A servo's cable leaves through its plastic case wall, and customers pull on it. Design the piece that seals the gap loosely, guards the wires from the edge and keeps a 20 N tug off the solder joints.

The wall is 1.2 mm thick; take its mid-plane as zero. The opening is 3.0 mm high and about 7.0 wide (7.15 at its open top, 6.85 at the bottom). The piece drops in from the top, which a second case part then closes flat. The cable is four round wires of 1.3 mm side by side, 5.2 wide, and crosses at mid-height. The piece is threaded on from the cable's board end, before the wires are soldered in.

Inside the wall there are 3.4 mm to a circuit board, and 2.1 mm below the opening to the floor. Outside, stay within 4 mm of the wall. Dry indoor use with some grease about; 60,000 a year.

Grip has to come from squeeze, since the cable is already soldered when the case closes. NBR is soft enough and stands grease, and it is moulded in one piece.

The middle section is 7.4 x 3.4, so the closed opening compresses it by 0.4 in height. Its slot is 5.2 x 1.1 for wires 1.3 thick, which adds 0.2 of squeeze on the cable. Whether this holds 20 N has to be tested.

Flanges of 8.6 x 4.6 on both sides of the wall, each 1.2 thick, stop the piece from following the cable either way. They stay clear of the board and floor.

Outside, a tapered nose continues for 1.8, so that the wires bend against rubber and not at the wall's edge. The whole stands 3.0 proud of the case.

CAD program (CadQuery, mm):

```python
"""Grommet. The middle of the case wall is x = 0; the cable leaves toward -x"""

import cadquery as cq

WALL = 1.2
WIRE_D = 1.3
NOTCH_W, NOTCH_H, GROMMET_FLANGE, GROMMET_FLANGE_T, GROMMET_NOSE_L, GROMMET_SQUEEZE = 7.0, 3.0, 0.8, 1.2, 1.8, 0.4
GRIP_W, GRIP_H = 4 * WIRE_D, WIRE_D - 0.2  # the grommet's slot grips the cable

flange_w, flange_h, groove = NOTCH_W + 2 * GROMMET_FLANGE, NOTCH_H + 2 * GROMMET_FLANGE, WALL / 2

core = (
    cq.Workplane("YZ")
    .rect(NOTCH_W + GROMMET_SQUEEZE, NOTCH_H + GROMMET_SQUEEZE)
    .extrude(groove, both=True)
    .edges("|X")
    .fillet(0.3)
)
flange = (
    cq.Workplane("YZ")
    .workplane(offset=groove)
    .rect(flange_w, flange_h)
    .extrude(GROMMET_FLANGE_T)
    .edges("|X")
    .fillet(GROMMET_FLANGE)
)
nose_profile = (
    cq.Sketch()
    .rect(NOTCH_H + GROMMET_FLANGE, NOTCH_W + GROMMET_FLANGE)
    .vertices()
    .fillet(GROMMET_FLANGE)
)
nose = (
    cq.Workplane("ZY")
    .workplane(offset=groove + GROMMET_FLANGE_T)
    .placeSketch(nose_profile)
    .extrude(GROMMET_NOSE_L, taper=10)
)
grip = cq.Workplane("YZ").slot2D(GRIP_W, GRIP_H).extrude(NOTCH_W, both=True)

result = core.union(flange).union(flange.mirror("YZ")).union(nose).cut(grip)
```
